Twenty a year of this member are needed, two to a car, as the main beam of the front lower suspension arms. It joins a steel pivot eye, 30 mm across and 28 mm long with its axis along the car, to a steel ball joint cup, 46 mm across and 24 mm high with its axis upright. Their centres lie level and 238 mm apart. Over a pothole the wheel lifts the cup with 1.8 kN, while the spring presses down 119 mm from the eye and 60 mm to one side, on a plate laid across the member and a brace. The brace joins the side of the member 50 mm from the cup's centre. The arm hangs low in the road spray.

Between eye and cup the spring's foot makes this a beam in bending, with 1.8 kN x 119 mm = 214 N m under the foot. The brace takes the twist of the offset spring and part of the bending, but I size the member to carry the bending alone. A 22 x 5 mm tube of S355 has a section modulus of 953 mm3, which gives 225 MPa. With a wall of 1.5 mm it would be 460 MPa, above the steel's yield.

The outside diameter follows from the neighbours. At 22 mm the tube is just lower than the 24 mm cup and narrower than the 28 mm eye, so both welds can run all round.

It is sawn and notched, to 30 mm at one end and 46 mm at the other. The two notches stand at right angles to each other, as one neighbour lies and the other stands. They leave 200 mm of tube along the middle.

CAD program (build123d, mm):

```python
"""Front lower leg."""

from math import radians, tan
from build123d import *

RAIL, POST, BRACE, STAY = (25, 2), (22, 1.5), (19, 1.5), (16, 1.5)  # tube: diameter, wall
ARM_TUBE, DIAGONAL_TUBE = (22, 5), (22, 3)
SHEET_T = 1.9
LUG_T = 4.76
FRAME_X = 150
BOTTOM_Z, WAIST_Z, TOP_Z = 158, 400, 465
HOOP_Y = 303
BOTTOM_RAIL_Y, WAIST_RAIL_Y, TAIL_RAIL_Y, NOSE_RAIL_Y = (-30, 1185), (-120, 1185), (-110, 325), (915, 1185)
STRUT_Y = (858, 955)
LUG_REACH = 35
CAGE_X, CAGE_Z = 72, 710
CAGE_Y = (62, 268, 540, 975)  # rear foot, the two bends, front foot
BEND_R = 45
MID_RAIL_Z, SIDE_STAY_Z, BOW_Z = 610, (492, 576), 745
STAND_FOOT_Z, STAND_TIP, STAND_R = 542, (-28, 676), 32  # tip: y, z
POD = ((FRAME_X, 815), (465, 705), (465, 410), (405, 330), (FRAME_X, 330))  # the steered tyre stays 25 mm off, ISO 13854's gap for fingers
FLOOR_Z = BOTTOM_Z + RAIL[0] / 2
FLOOR_TOP = FLOOR_Z + SHEET_T
KINGPIN_X = 380
KINGPIN_LEAN = 10
PIVOT_X = FRAME_X + LUG_REACH
ARM_L = KINGPIN_X - PIVOT_X
LOWER_ARM_L = (ARM_L, ARM_L + round((WAIST_Z - BOTTOM_Z) * tan(radians(KINGPIN_LEAN))))
ARM_SPREAD, ARM_END, ARM_FORK = 165, 32, 50  # between the eyes; from the ball to the leg's end and to the fork
DIAGONAL_ANGLE, DIAGONAL_AIM, DIAGONAL_KNEE = 25, 6, 60  # it meets its eye nearly square, so that the weld goes all round
EYE_D = 30
CUP_D = 46
DECK_Z = 563
X, Y, Z = Vector(1, 0, 0), Vector(0, 1, 0), Vector(0, 0, 1)
CUT = Mode.SUBTRACT


def axial(origin, z_dir, x_dir=None):
    """The place of a piece by its own z axis."""
    return Location(Plane(origin, x_dir=x_dir, z_dir=z_dir))


def flat(origin, x_dir, y_dir):
    """The place of a piece by its own x axis and the side on which its y axis lies."""
    return Location(Plane(origin, x_dir=x_dir, z_dir=Vector(x_dir).cross(Vector(y_dir))))


def spot(place, x=0, y=0, z=0):
    return (place * Pos(x, y, z)).position


def heading(place, way):
    return spot(place, *way) - spot(place)


def member(a, b, size, *meets):
    """A tube from node a to node b, and the tubes (node, direction, size) that its ends are notched to."""
    a, b = Vector(a), Vector(b)
    place = flat(a, b - a, meets[0][1] if meets else Z if abs((b - a).Z) < 1 else X)
    return described(place, [a, b], size, 0, meets)


def bent(points, size, radius, *meets):
    """The same for a tube that is bent in one plane through points."""
    points = [Vector(p) for p in points]
    return described(flat(points[0], points[1] - points[0], points[2] - points[1]), points, size, radius, meets)


def described(place, points, size, radius, meets):
    back = place.inverse()
    return {"place": place, "path": [spot(back, *p) for p in points], "size": size, "radius": radius,
            "notches": [(spot(back, *node), heading(back, Vector(way).normalized()), other[0]) for node, way, other in meets]}


LEAN = Vector(CAGE_X - FRAME_X, 0, CAGE_Z - TOP_Z).normalized()


def cage(y, z):
    """A point in the leaning side of the cage."""
    return Vector(FRAME_X + (z - TOP_Z) * LEAN.X / LEAN.Z, y, z)


def sided(vector, side):
    x, y, z = vector
    return Vector(side * x, y, z)


CAGE = [cage(y, z) for y, z in zip(CAGE_Y, (TOP_Z, CAGE_Z, CAGE_Z, TOP_Z))]
REAR_SLOPE, FRONT_SLOPE = CAGE[1] - CAGE[0], CAGE[2] - CAGE[3]


def on_rear_slope(z):
    return CAGE[0] + REAR_SLOPE * ((z - TOP_Z) / REAR_SLOPE.Z)


def on_front_slope(z):
    return CAGE[3] + FRONT_SLOPE * ((z - TOP_Z) / FRONT_SLOPE.Z)


def rail(span, z):
    return member((FRAME_X, span[0], z), (FRAME_X, span[1], z), RAIL)


def between_rails(a, b, size, corner=False):
    return member(a, b, size, (a, Y, RAIL), (b, Y, RAIL), *([(a, X, POST), (b, X, POST)] if corner else []))


def across(node, way, other):
    return member(node, sided(node, -1), STAY, (node, way, other), (sided(node, -1), sided(way, -1), other))


def arch(node, tip, way, radius):
    return bent([node, tip, sided(node, -1)], STAY, radius, (node, way, POST), (sided(node, -1), sided(way, -1), POST))


def lower_leg(length):
    return member((-length, 0, 0), (0, 0, 0), ARM_TUBE, ((-length, 0, 0), Y, (EYE_D,)), ((0, 0, 0), Z, (CUP_D,)))


def diagonal(length):
    root, crotch = Vector(-length, ARM_SPREAD + DIAGONAL_AIM), (-ARM_FORK, 0, 0)
    return bent([root, root + X.rotate(Axis.Z, -DIAGONAL_ANGLE) * DIAGONAL_KNEE, crotch], DIAGONAL_TUBE, BEND_R, (root, Y, (EYE_D,)), (crotch, X, ARM_TUBE))


DECK_CROSS_Z = DECK_Z - LUG_T / 2
POD_NODES = [Vector(x, y, WAIST_Z) for x, y in POD]
POD_POST_TOP = Vector(POD[1][0], 0, WAIST_Z)
MID_RAIL_ENDS = cage(HOOP_Y, MID_RAIL_Z), on_front_slope(MID_RAIL_Z)
SIDE_STAY_ENDS = cage(HOOP_Y, SIDE_STAY_Z[0]), on_rear_slope(SIDE_STAY_Z[1])
LEG_ENDS = cage(HOOP_Y, TOP_Z), cage(HOOP_Y, CAGE_Z)
TUBES = {
    "Bottom rail": rail(BOTTOM_RAIL_Y, BOTTOM_Z),
    "Waist rail": rail(WAIST_RAIL_Y, WAIST_Z),
    "Tail rail": rail(TAIL_RAIL_Y, TOP_Z),
    "Nose rail": rail(NOSE_RAIL_Y, TOP_Z),
    "Cross tube": between_rails((-FRAME_X, 0, 0), (FRAME_X, 0, 0), POST),
    "Post": between_rails((FRAME_X, 0, BOTTOM_Z), (FRAME_X, 0, WAIST_Z), POST),
    "Short post": between_rails((FRAME_X, 0, WAIST_Z), (FRAME_X, 0, TOP_Z), BRACE),
    "Corner post": between_rails((FRAME_X, 0, BOTTOM_Z), (FRAME_X, 0, WAIST_Z), BRACE, corner=True),
    "Short corner post": between_rails((FRAME_X, 0, WAIST_Z), (FRAME_X, 0, TOP_Z), BRACE, corner=True),
    "Nose strut": between_rails((FRAME_X, STRUT_Y[0], WAIST_Z), (FRAME_X, STRUT_Y[1], TOP_Z), STAY),
    "Pod rail": bent(POD_NODES, POST, BEND_R, (POD_NODES[0], Y, RAIL), (POD_NODES[-1], Y, RAIL)),
    "Pod post": member((POD_POST_TOP.X, 0, FLOOR_TOP), POD_POST_TOP, STAY, (POD_POST_TOP, Y, POST)),
    "Cage rail": bent(CAGE, POST, BEND_R, (CAGE[0], Y, RAIL), (CAGE[3], Y, RAIL)),
    "Cage leg": member(*LEG_ENDS, BRACE, (LEG_ENDS[0], Y, RAIL), (LEG_ENDS[1], Y, POST)),
    "Mid rail": member(*MID_RAIL_ENDS, STAY, (MID_RAIL_ENDS[0], LEAN, BRACE), (MID_RAIL_ENDS[1], FRONT_SLOPE, POST)),
    "Side stay": member(*SIDE_STAY_ENDS, STAY, (SIDE_STAY_ENDS[0], LEAN, BRACE), (SIDE_STAY_ENDS[1], REAR_SLOPE, POST)),
    "Rear deck tube": across(cage(HOOP_Y, DECK_CROSS_Z), LEAN, BRACE),
    "Front deck tube": across(on_front_slope(DECK_CROSS_Z), FRONT_SLOPE, POST),
    "Roof bow": arch(LEG_ENDS[1], (0, HOOP_Y, BOW_Z), Y, STAND_R),
    "Antenna stand": arch(on_rear_slope(STAND_FOOT_Z), (0, *STAND_TIP), REAR_SLOPE, STAND_R),
    # the wishbone's tubes lie about its ball joint
    "Wishbone leg": member((-ARM_L, 0, 0), (-ARM_END, 0, 0), ARM_TUBE, ((-ARM_L, 0, 0), Y, (EYE_D,))),
    "Wishbone diagonal": diagonal(ARM_L),
    "Rear lower leg": lower_leg(LOWER_ARM_L[0]),
    "Front lower leg": lower_leg(LOWER_ARM_L[1]),
    "Front lower diagonal": diagonal(LOWER_ARM_L[1]),
}
plan = TUBES["Front lower leg"]

d, wall = plan["size"]
with BuildPart() as part:
    with BuildSketch(Plane.YZ):
        Circle(d / 2)
        Circle(d / 2 - wall, mode=CUT)
    if plan["radius"]:
        with BuildLine():
            FilletPolyline(*[(p.X, p.Y) for p in plan["path"]], radius=plan["radius"])
        sweep()
    else:
        extrude(amount=plan["path"][1].X)
    for node, way, notch in plan["notches"]:
        with Locations(axial(node, way) * Rot(0, 0, 45)):
            Cylinder(notch / 2, 4 * notch, mode=CUT)

result = part.solids().sort_by(SortBy.VOLUME)[-1]
```
